Inside a prosthetic forearm, one part must hold the battery and the power board. Datum: the deck it stands on, midway between four screw posts; X runs toward the wrist.
- Screw posts: at 12 mm each way in X and Y, for 2.2 mm tapping screws from above.
- Power board: 32 mm along X, 46 mm across, centred on the datum, with holes over the posts. Solder joints underneath need air.
- Battery: 68 x 34 x 17 mm, 88 g, long edges rounded by 3 mm, centred at X = 55 mm, on a 1 mm foam pad. Leads leave at the board's end.
- A fixed bar crosses the forearm from X = 89.6 mm, 10.3 mm above the deck. No screwdriver reaches that end.
- The part slides in from the elbow, loaded. The battery must come out without tools.
- 200 a year.

Screws are possible only at the board's end, so the far end must hook under the bar. A 10 mm high nose wall does this with 0.3 mm to spare, and the four board screws hold the rest.

Sintered PA12 gives floor, walls, posts and snaps in one piece, without a tool for 200 a year. It is also tough enough for spring arms. The floor is 2 mm thick, and a tray with 1.6 mm side walls leaves the pack 0.3 mm of play.

Two arms, 12 mm wide and cut free by 1 mm slits, hold the pack down. Their barbs overlap it by 0.8 mm and slope underneath, to bear on its rounded edges against the foam. Bending a 1.6 mm arm by 0.8 mm over the 16 mm from the slits' ends to the barb strains it by 1.5 x 1.6 x 0.8 / 16² = 0.75%, which nylon takes repeatedly.

Four posts lift the board 3 mm off the floor. The rear wall is notched for the leads.

CAD program (build123d, mm):

```python
"""Battery cradle. X is counted from the elbow's axis here: the datum midway between the screw posts lies at X = 75."""

from build123d import *

CLEAR = {1.6: 1.8, 2: 2.4, 2.2: 2.6, 2.5: 2.9, 3: 3.4}
TAPPER_D = 2.2
PRINT_GAP = 0.3
BATTERY, BATTERY_X, FOAM_T, CRADLE_T, CRADLE_POST, CRADLE_NOSE = (68, 34, 17), 130, 1, 2, 3, 10
BARB, BARB_X = (12, 1.1), 122  # width and reach
POWER_BOARD, POWER_X, POWER_HOLES = (32, 46, 1.6), 75, (24, 24)


def block(x, y, z):
    return Solid.make_box(x[1] - x[0], y[1] - y[0], z[1] - z[0], Plane((x[0], y[0], z[0])))


def polygon(*corners):
    """A face through these corners that looks up."""
    turn = sum(a[0] * b[1] - a[1] * b[0] for a, b in zip(corners, corners[1:] + corners[:1]))
    return Face(Wire.make_polygon(corners if turn > 0 else corners[::-1]))


BOARD_SCREWS = [(POWER_X + i * POWER_HOLES[0] / 2, j * POWER_HOLES[1] / 2) for i in (-1, 1) for j in (-1, 1)]

length, width, height = BATTERY
rear, front, side = BATTERY_X - length / 2 - PRINT_GAP, BATTERY_X + length / 2 + PRINT_GAP, width / 2 + PRINT_GAP
with BuildPart() as cradle:
    add(block((POWER_X - POWER_BOARD[0] / 2, front + CRADLE_T), (-16, 16), (0, CRADLE_T)))
    add(block((rear - CRADLE_T, front - 16), (-side - 1.6, side + 1.6), (0, height - 2)))
    add(block((front, front + CRADLE_T), (-12, 12), (0, CRADLE_NOSE)))
    add(block((rear, front), (-side, side), (CRADLE_T, 40)), mode=Mode.SUBTRACT)
    add(block((rear - 3, rear + 1), (-13, 13), (8, 40)), mode=Mode.SUBTRACT)
    # Two barbed arms hold the pack down on its pad
    (wide, reach), top = BARB, CRADLE_T + FOAM_T + height
    add([block((x - 0.5, x + 0.5), (-side - 2, side + 2), (CRADLE_T + 1, 40)) for x in (BARB_X - wide / 2 - 0.5, BARB_X + wide / 2 + 0.5)], mode=Mode.SUBTRACT)
    with BuildSketch(Plane.YZ.offset(BARB_X)):
        add(polygon((side, CRADLE_T), (side + 1.6, CRADLE_T), (side + 1.6, top + 1.6), (side, top + 1.6), (side - reach, top - 0.5), (side - reach, top - 0.95), (side, top - 2.25)))
        mirror(about=Plane.YZ)
    extrude(amount=wide / 2, both=True)
    with BuildSketch():
        with Locations(*BOARD_SCREWS):
            Circle(2.8)
    extrude(amount=CRADLE_T + CRADLE_POST)
    with Locations(*BOARD_SCREWS):
        Hole(CLEAR[TAPPER_D] / 2)

result = cradle.part
```
